- Nose of a battery pod that is pushed by hand through two 74.4 mm holes and then held by one thumb screw. Sea water, 150 m; design pressure 3.0 MPa.
- Datum: the pod tube's front end. Tube 74 mm outside; mouth 69 mm bore for 8.5 mm, then a 68 mm seal seat from 10 to 24 mm deep. Radial M3 screws, 5.5 mm in, at 45, 135 and 270°.
- The vehicle's stop bears on the nose 21 mm in front of the datum.
- The thumb screw enters a closed steel insert on the axis: M10 x 1 outside, 12.5 mm long.
- A 4 mm plastic pin, 10 mm below the axis, fits the stop and keeps the pod from turning; 6 mm of it sits in the nose.
- The battery's soft front pad, 56 to 66 mm across, rests 22 mm inside the datum.
- The pod weighs 2.5 kg. 30 a year.

The thumb screw must not open a way into the dry side, so its hole has to end in solid metal. The flange alone, 8 mm thick, is too thin for a 12.5 mm insert. A boss 30 mm across and 13 long makes it 21 mm; the hole is drilled 15.5 mm deep and 5.5 mm of metal stays behind it. The boss also reaches the stop.

It is turned from 6061 bar and anodised. The insert and its sealing thread locker keep sea water off the aluminium thread.

The flange has a 3 mm chamfer, which finds the holes when the nose droops. The pin's hole lies in the boss with 3 mm of metal on either side.

Behind, the 22 mm spigot has two grooves for 2.5 mm cord, squeezed by a fifth. It is bored to 48 mm under the radial threads and opened to 56 mm further in, which leaves 4 mm under the grooves and a rim for the battery's pad. Two notches let a blade start the cap out.

CAD program (OpenSCAD, mm):

```openscad
/* Pod front cap. */

$fn = 180;

PITCH = 0.5;
BREAK = 0.5;
POD_D = 74;
POD_BORE = 67;
POD_FLANGE = 8;
POD_CAP_BORE = 48;
POD_BOSS = [30, 13];
POD_POCKET = 56;
POD_INSERT = [10, 1];
POD_THREAD = [13.5, 15.5];
POD_LEAD_IN = 3;
DOWEL_D = 4;
DOWEL_SEAT = 6;
DOWEL_R = 10;
SEAT_OVER = 1;
// the mouths are wider still, so that the O-rings pass the screw holes unharmed
MOUTH_OVER = 0.5;
MOUTH_L = 8.5;
SPIGOT_L = 22;
SPIGOT_PLAY = 0.1;
GROOVE_W = 3.4;
GROOVE_H = 2;
GROOVES = [11, 16.2];
LOCK_D = 3;
LOCK_Z = 5.5;
LOCK_ANGLES = [45, 135, 270];
LOCK_THREAD = 6.5;
// notches for a blade between each cap and its tube
PRY_W = 2.5;
PRY_DEPTH = 4;
PRY_D = 32;
PRY_ANGLES = [90, 270];

spigot_r = (POD_BORE + SEAT_OVER - SPIGOT_PLAY) / 2;
mouth_r = spigot_r + MOUTH_OVER;
groove_root = (POD_BORE + SEAT_OVER) / 2 - GROOVE_H;
nose_z = -POD_FLANGE - POD_BOSS[1];
root = 1;  // how far the spigot reaches into the flange
eps = 0.01;

// A blind hole up from z = 0, with a narrower and deeper core.
module stepped_hole(d, depth, core_d, core_depth) {
    translate([0, 0, -eps]) {
        cylinder(d = d, h = depth + eps);
        cylinder(d = core_d, h = core_depth + eps);
    }
}

module tapped(d, depth) {
    stepped_hole(d, depth, d - PITCH, depth + 3 * PITCH);
}

// The flange and its nose, with two pry notches; z = 0 is where the tube ends.
module flange() {
    difference() {
        rotate_extrude()
            polygon([
                [0, 0],
                [POD_D / 2, 0],
                [POD_D / 2, POD_LEAD_IN - POD_FLANGE],
                [POD_D / 2 - POD_LEAD_IN, -POD_FLANGE],
                [POD_BOSS[0] / 2, -POD_FLANGE],
                [POD_BOSS[0] / 2, nose_z + BREAK],
                [POD_BOSS[0] / 2 - BREAK, nose_z],
                [0, nose_z]
            ]);
        for (a = PRY_ANGLES)
            rotate([0, 0, a])
                translate([POD_D / 2 - PRY_DEPTH + PRY_D / 2, 0, -PRY_W])
                    cylinder(d = PRY_D, h = PRY_W + eps);
    }
}

// A spigot with two seal grooves; a pocket lightens it beyond the radial screws.
module spigot() {
    rotate_extrude()
        difference() {
            polygon([
                [spigot_r - BREAK, SPIGOT_L],
                [spigot_r, SPIGOT_L - 2 * BREAK],
                [spigot_r, MOUTH_L],
                [mouth_r, MOUTH_L - BREAK],
                [mouth_r, 0],
                [groove_root, 0],
                [groove_root, -root],
                [POD_CAP_BORE / 2, -root],
                [POD_CAP_BORE / 2, MOUTH_L],
                [POD_POCKET / 2, GROOVES[0]],
                [POD_POCKET / 2, SPIGOT_L]
            ]);
            for (z = GROOVES)
                translate([groove_root, z])
                    square([POD_D / 2 - groove_root, GROOVE_W]);
        }
}

difference() {
    union() {
        flange();
        spigot();
    }

    // radial screws
    for (a = LOCK_ANGLES)
        rotate([0, 0, a])
            translate([mouth_r, 0, LOCK_Z])
                rotate([0, -90, 0])
                    tapped(LOCK_D, LOCK_THREAD);

    // threaded insert
    translate([0, 0, nose_z])
        stepped_hole(POD_INSERT[0], POD_THREAD[0],
                     POD_INSERT[0] - POD_INSERT[1], POD_THREAD[1]);

    // dowel
    translate([0, -DOWEL_R, nose_z - eps])
        cylinder(d = DOWEL_D, h = DOWEL_SEAT + 1 + eps);
}
```
